- Closes the front of a drum microphone's barrel-shaped head. Sound must pass freely; sticks must not reach the capsule.
- Datum: the floor of a round seat in the metal head ring. The seat is 50.5 mm across at the floor, opens at 2 degrees a side and is 7 mm deep.
- Two countersunk M1.6 × 3 screws come radially through the ring, opposite each other, 2.3 mm above the floor. The ring is 26.75 mm in outer radius.
- The capsule, 33 mm across, ends 0.5 mm below the floor. Its film lies 3 mm below.
- Room ahead: 25 mm from the floor.
- A 0.3 mm cloth liner is bonded inside.
- It must earth to the ring, as part of the electrical screen.
- We have no press for forming mesh or sheet.
- 4,000 a year.

With no press, a domed piece of wire cloth is out. I mould lattice and rim as one in 420 stainless steel, then harden it against stick blows.

The openings are 1.6 mm square on a 2.3 mm pitch, so about 48% of a face square to the pull is open. The wall is 1 mm. Each opening runs along the main pull or one of four side slides, with draft, so the tool can leave the dome.

The dome rises 19.3 mm, which puts its inner face about 21 mm from the film. A 120 mm crown radius and an 11.5 mm corner avoid a flat end.

The solid rim is 7.2 mm high and tapers at 2 degrees like its seat, with 0.3 mm of play on the diameter. At the screws it is 1.7 mm thick, nearly five turns of M1.6 thread. The rim stays unpainted for its earth contact. The ring is painted too, so its seat must be masked as well.

CAD program (FreeCAD, mm):

```python
"""Front grille."""

import FreeCAD as App
import Part
from FreeCAD import Vector
from math import asin, cos, hypot, radians, sin, tan

EDGE = 0.3
DRAFT = 1
CORE_DRAFT = 2
RING_SCREW_X = 17.3
GRILLE_R = 24.4
CORNER_R = 11.5
CROWN_R = 120
FRONT_DEPTH = 19.3
RIM_D = 50.7
RIM_H = 7.2
MESH_PITCH = 2.3
MESH_OPEN, LATTICE_T = 1.6, 1
RIM_X = 15


def meridian(depth, inset):
    """An end grille from pole to rim, inset under its outer face: crown, corner and skirt."""
    reach = GRILLE_R - CORNER_R
    tilt = asin(reach / (CROWN_R - CORNER_R))
    end = radians(90 - DRAFT)
    crown_z = depth - CROWN_R
    corner_z = crown_z + (CROWN_R - CORNER_R) * cos(tilt)

    def crown(angle):
        return Vector((CROWN_R - inset) * sin(angle), 0, crown_z + (CROWN_R - inset) * cos(angle))

    def corner(angle):
        return Vector(reach + (CORNER_R - inset) * sin(angle), 0, corner_z + (CORNER_R - inset) * cos(angle))

    skirt = corner(end)
    foot = Vector(skirt.x + skirt.z * tan(radians(DRAFT)), 0, 0)
    return [
        Part.Arc(Vector(0, 0, depth - inset), crown(tilt / 2), crown(tilt)).toShape(),
        Part.Arc(crown(tilt), corner((tilt + end) / 2), skirt).toShape(),
        Part.LineSegment(skirt, foot).toShape(),
    ]


def dome(depth, inset, arc=360):
    path = meridian(depth, inset)
    foot = path[-1].Vertexes[-1].Point
    closing = Part.makePolygon([foot, Vector(0, 0, 0), Vector(0, 0, depth - inset)])
    profile = Part.Face(Part.Wire(path + closing.Edges))
    return profile.revolve(Vector(0, 0, 0), Vector(0, 0, 1), arc)


def dome_cells(depth, size):
    """Squares of a weave drawn over a quarter of the dome: the axis (0, 1, 2) that each faces most, its corners and its normal."""
    path = [(edge, edge.Length) for edge in meridian(depth, 0)]
    length = sum(edge_length for edge, edge_length in path)
    wires = [(k + 0.5) * MESH_PITCH for k in range(15)]

    def drawn(u, v):
        r = hypot(u, v)
        along = r
        for edge, edge_length in path:
            if along <= edge_length:
                break
            along -= edge_length
        at = edge.valueAt(edge.getParameterByLength(along))
        return Vector(at.x * u / r, at.x * v / r, at.z)

    for u, v in [(u, v) for u in wires for v in wires if hypot(u, v) < length - RIM_H]:
        normal = (drawn(u + 1, v) - drawn(u - 1, v)).cross(drawn(u, v + 1) - drawn(u, v - 1))
        facing = [round(n, 2) for n in (normal.x, normal.y, normal.z)]
        corners = [drawn(u + a * size / 2, v + b * size / 2) for a, b in ((-1, -1), (1, -1), (1, 1), (-1, 1))]
        yield facing.index(max(facing)), corners, normal


def dome_openings(depth, size=MESH_OPEN):
    """The drafted openings of that quarter, each along the axis it faces. A side that would undercut its bar is set square to the wall."""
    for axis, corners, normal in dome_cells(depth, size):
        pull = Vector(*[float(k == axis) for k in range(3)])
        middle = sum(corners, Vector(0, 0, 0)) * 0.25
        flat = [p - pull * (p - middle).dot(pull) for p in corners]

        # the corner edges lean out with the draft of the two sides that they join
        out = [(b - a).cross(pull).normalize() for a, b in zip(flat, flat[1:] + flat[:1])]
        lean = [
            pull + (out[k - 1] + out[k]) * (tan(radians(DRAFT)) / (1 + out[k - 1].dot(out[k])))
            for k in range(4)
        ]
        inner = [p - e * (3 * LATTICE_T) for p, e in zip(flat, lean)]
        outer = [p + e * (2 * LATTICE_T) for p, e in zip(flat, lean)]
        sides = [[inner[k - 1], inner[k], outer[k], outer[k - 1]] for k in range(4)]
        faces = [Part.Face(Part.makePolygon(loop + loop[:1])) for loop in [inner, outer] + sides]
        opening = Part.makeSolid(Part.makeShell(faces))

        for a, b in zip(corners, corners[1:] + corners[:1]):
            inward = normal.cross(b - a).normalize()
            if inward.dot(pull) > 0.2:
                keep = Part.makeBox(20, 20, 20, Vector(-10, -10, 0))
                keep.Placement = App.Placement(a, App.Rotation(Vector(0, 0, 1), inward))
                opening = opening.common(keep)
        yield opening.Solids[0]


def grille_rim():
    foot = RIM_D / 2 - RIM_H * tan(radians(CORE_DRAFT))
    profile = Part.makePolygon([
        Vector(0, 0, 0),
        Vector(foot, 0, 0),
        Vector(RIM_D / 2, 0, RIM_H),
        Vector(0, 0, RIM_H),
        Vector(0, 0, 0),
    ])
    rim = Part.Face(profile).revolve(Vector(0, 0, 0), Vector(0, 0, 1), 360)
    return rim.makeChamfer(EDGE, [e for e in rim.Edges if isinstance(e.Curve, Part.Circle)])


depth = FRONT_DEPTH

rim = (
    grille_rim()
    .cut(dome(depth, LATTICE_T))
    .common(Part.makeBox(RIM_D, RIM_D, RIM_D))
)
openings = list(dome_openings(depth))
quarter = (
    dome(depth, 0, 90)
    .cut(dome(depth, LATTICE_T))
    .cut(openings)
    .fuse(rim)
)
half = quarter.fuse(quarter.mirror(Vector(0, 0, 0), Vector(0, 1, 0)))
grille = half.fuse(half.rotated(Vector(0, 0, 0), Vector(0, 0, 1), 180))

rim_hole = Part.makeCylinder(1.6 / 2, 3)  # M1.6
rim_hole.Placement = App.Placement(
    Vector(0, RIM_D / 2, RING_SCREW_X - RIM_X),
    App.Rotation(Vector(1, 0, 0), 90),
)

result = (
    grille
    .cut(rim_hole)
    .cut(rim_hole.rotated(Vector(0, 0, 0), Vector(0, 0, 1), 180))
)
Part.show(result)
```
